- Carries the roof of a folding toy car inside its rear body. The roof swings 91.5° on it.
- Datum: x from the car's centre, y rearward, z up from the ground, in mm. The swing axis runs along x at y 72, z 74.1.
- Roof arms: inner faces at x ±28.5. Each turns on a steel pin put in from outside. The pin's 3 mm journal ends at x ±28.3; beyond it a knurled tip, 2 mm thick and 3 mm long, has to be held fast.
- Body: two bosses facing down at (±18, 82, 69.5), cored for 2.2 mm tapping screws. Beside the arms the body begins at x ±24.8.
- The roof is hung on this part first; then both go into the body from the front.
- Load: 12 N in any direction across the axis, shared by both sides.
- Indoors; 200,000 a year.

The roof has to be pinned before it enters the body, where nobody could reach the pins. That calls for a small separate bracket: a plate under the two bosses with a lug at each end. I mould it in ABS, with a slide on each side for the pin holes.

The lugs fill the room between body and roof arm, from x 25.1 to 28.35. At 3.25 mm they take the whole 3 mm tip. The holes are 1.97 mm, so the knurled 2 mm tip presses in and stays. Above the hole 1.7 mm of plastic remains, ample for 6 N a side.

Each lug slopes down rearward to y 83, which leads its load into the plate beside the screw. The plate is 2 mm thick and has 2.4 mm clearance holes at the bosses.

The part in CadQuery (millimetres):

```python
"""Roof hinge."""

import math
import cadquery as cq

LEAST_DRAFT = 0.6
SCREW_HOLE_D = 2.4
SHAFT_SEAT_D = 1.97


def turned(point, degrees, about=(0, 0)):
    c, s, u, v = math.cos(math.radians(degrees)), math.sin(math.radians(degrees)), point[0] - about[0], point[1] - about[1]
    return about[0] + u * c - v * s, about[1] + u * s + v * c


A1 = (25, 45)  # torso on chassis
A2 = (4, 167)  # bonnet on torso
FOLD = 90  # the torso's swing
NOSE_DOWN = 5  # the raised bonnet's pitch
A2_CAR = turned(A2, FOLD, A1)
A3_CAR = (-49, 48.6)  # roof on bonnet: in the car, bonnet and roof stay 15 degrees short of a straight line


def raised(point):
    """Where a point (y, z) of the car's bonnet stands in the robot."""
    return turned((point[0] - A2_CAR[0] + A2[0], point[1] - A2_CAR[1] + A2[1]), NOSE_DOWN, A2)


A3 = raised(A3_CAR)
A4_Y = 72  # roof on rear body: equally far from both places of A3
A4 = (A4_Y, (A3[1] + A3_CAR[1]) / 2 - (A4_Y - (A3[0] + A3_CAR[0]) / 2) * (A3[0] - A3_CAR[0]) / (A3[1] - A3_CAR[1]))


def whole(half):
    """An outline from its half at u >= 0."""
    return [*half, *((-u, v) for u, v in half[::-1] if u)]


ROOF_ARM_X = 28.3  # outer face of the hinge's lugs
HINGE_SCREW, HINGE_Z = (18, 82), 69.5

y, z = A4
x0, x1 = 25.1, ROOF_ARM_X + 0.05

plate = (
    cq.Workplane("XY", origin=(0, 0, HINGE_Z - 2))
    .polyline(whole([(20, y + 6), (x0, y + 1), (x0, y - 3), (x1, y - 3), (x1, HINGE_SCREW[1] + 4)]))
    .close()
    .extrude(2)
    .edges("|Z")
    .edges(">Y")
    .fillet(3)
)

# A plate with this outline in (y, z), thinning upward along the pull axis
thinning = (z + 3 - HINGE_Z) * math.tan(math.radians(LEAST_DRAFT))
section = (
    cq.Workplane("XZ")
    .polyline([(x0, HINGE_Z), (x1, HINGE_Z), (x1 - thinning, z + 3), (x0 + thinning, z + 3)])
    .close()
    .extrude(300, both=True)
)
lug = (
    cq.Workplane("YZ", origin=(x0 - 1, 0, 0))
    .polyline([(y - 3, HINGE_Z), (y - 2.8, z + 2.7), (y + 2.8, z + 2.7), (y + 11, HINGE_Z)])
    .close()
    .extrude(x1 - x0 + 2)
    .edges("|X")
    .edges(">Z")
    .fillet(2.6)
    .intersect(section)
)

shaft = cq.Workplane("YZ", origin=(-30, 0, 0)).center(y, z).circle(SHAFT_SEAT_D / 2).extrude(60)
screws = (
    cq.Workplane("XY", origin=(0, 0, 60))
    .pushPoints(whole([HINGE_SCREW]))
    .circle(SCREW_HOLE_D / 2)
    .extrude(15)
)

result = plate.union(lug).union(lug.mirror("YZ")).cut(shaft).cut(screws)
```
